This is the rigid body of a drive wheel for a rented warehouse cart. Datum: the wheel axis, with z = 0 at the rim's face on the vehicle side. A tread is bonded to its outside, which must be 175 mm across; the wheel may span z = 0 to 65. It bolts to an output flange whose face is at z = 38, with a 29.96 mm spigot reaching to z = 59 and ten M6 threads, 15 mm deep, on a 42 mm circle. A fixed bearing housing, 92 mm across, reaches into the wheel as far as z = 36. Fitters undo the screws from outside, and no head may stand out to catch on things. The floor loads the tread's middle with 3,000 N, and a shove adds 1,500 N sideways at 100 mm radius. Peak torque is 128 N m. Floors are often wet. We build 400 a year.

A dished wheel with a heavy rim is natural work for sand casting, and 400 a year repays a pattern but not a die. Grey iron is stiff, cheap and machines well; nickel plating keeps rust off.

On the vehicle side a 96 mm recess clears the bearing housing by 2 mm all round and 2 mm at its end. The dishes' walls slope so that the pattern draws. The web is 26 mm thick, but narrows to 9 mm where the recess runs behind the outer dish. The shove and the off-centre load tilt it there with about 180 N m. Even if bending alone carried that, it would be 180,000 / (π × 46) = 1,250 N mm per millimetre, or 6 × 1,250 / 9² = 93 MPa at the worst shove, which grey iron bears.

The spigot bore is 30 mm. The screws clamp 17 mm of iron, and their heads lie in a well 8 mm deep, 2 mm below its edge.

The part in CadQuery (millimetres):

```python
"""Wheel core."""

import math
import cadquery as cq


def polar(radius, angle, centre=(0, 0)):
    return centre[0] + radius * math.cos(math.radians(angle)), centre[1] + radius * math.sin(math.radians(angle))


def bolt_circle(diameter, count, first=0):
    return [polar(diameter / 2, first + 360 * k / count) for k in range(count)]


LEAD = 0.5
CLEAR = {3: 3.4, 4: 4.5, 5: 5.5, 6: 6.6}
WHEEL_W = 65
CORE_D = 175
CORE_EDGE = 1.5
RIM_MOUTH_D, RIM_ROOT_D, HUB_ROOT_D, HUB_D, HUB_END, WEB_BLEND = 147, 131, 87, 78, 63, 3
WEB_INNER, WEB_OUTER = 21, 47
RECESS_D, RECESS_DEPTH = 96, 38  # takes the bearing housing
SCREW_WELL_D, SCREW_WELL_Z = 59, 55
WHEEL_SPIGOT_D = 30
WHEEL_SCREWS = bolt_circle(42, 10)


def turned(points):
    """A turned shape from half its section, as (radius, z).
    A third number rounds that corner or, if negative, chamfers it."""
    body = cq.Workplane("XZ").polyline([p[:2] for p in points]).close().revolve(360, (0, 0, 0), (0, 1, 0))
    for radius, z, *size in points:
        if not size:
            continue
        edge = body.edges("%CIRCLE").filter(
            lambda e: math.dist((e.radius(), e.Center().z), (radius, z)) < 1e-3
        )
        body = edge.fillet(size[0]) if size[0] > 0 else edge.chamfer(-size[0])
    return body


CORE_OUTER_DISH = [(HUB_D / 2, HUB_END, 1), (HUB_ROOT_D / 2, WEB_OUTER, WEB_BLEND), (RIM_ROOT_D / 2, WEB_OUTER, WEB_BLEND), (RIM_MOUTH_D / 2, WHEEL_W, 1)]
CORE_INNER_DISH = [(RIM_MOUTH_D / 2, 0, 1), (RIM_ROOT_D / 2, WEB_INNER, WEB_BLEND)]
CORE_RIM = [(CORE_D / 2, WHEEL_W, -CORE_EDGE), (CORE_D / 2, 0, -CORE_EDGE)]
CORE_RECESS = [(RECESS_D / 2, WEB_INNER, -1), (RECESS_D / 2, RECESS_DEPTH, 0.8), (WHEEL_SPIGOT_D / 2, RECESS_DEPTH, -0.8)]
CORE_WELL = [(SCREW_WELL_D / 2, HUB_END, -LEAD), (SCREW_WELL_D / 2, SCREW_WELL_Z), (WHEEL_SPIGOT_D / 2, SCREW_WELL_Z)]

core = turned([*CORE_OUTER_DISH, *CORE_RIM, *CORE_INNER_DISH, *CORE_RECESS, *CORE_WELL[::-1]])
screw_holes = cq.Workplane("XY").pushPoints(WHEEL_SCREWS).circle(CLEAR[6] / 2).extrude(SCREW_WELL_Z)

result = core.cut(screw_holes)
```
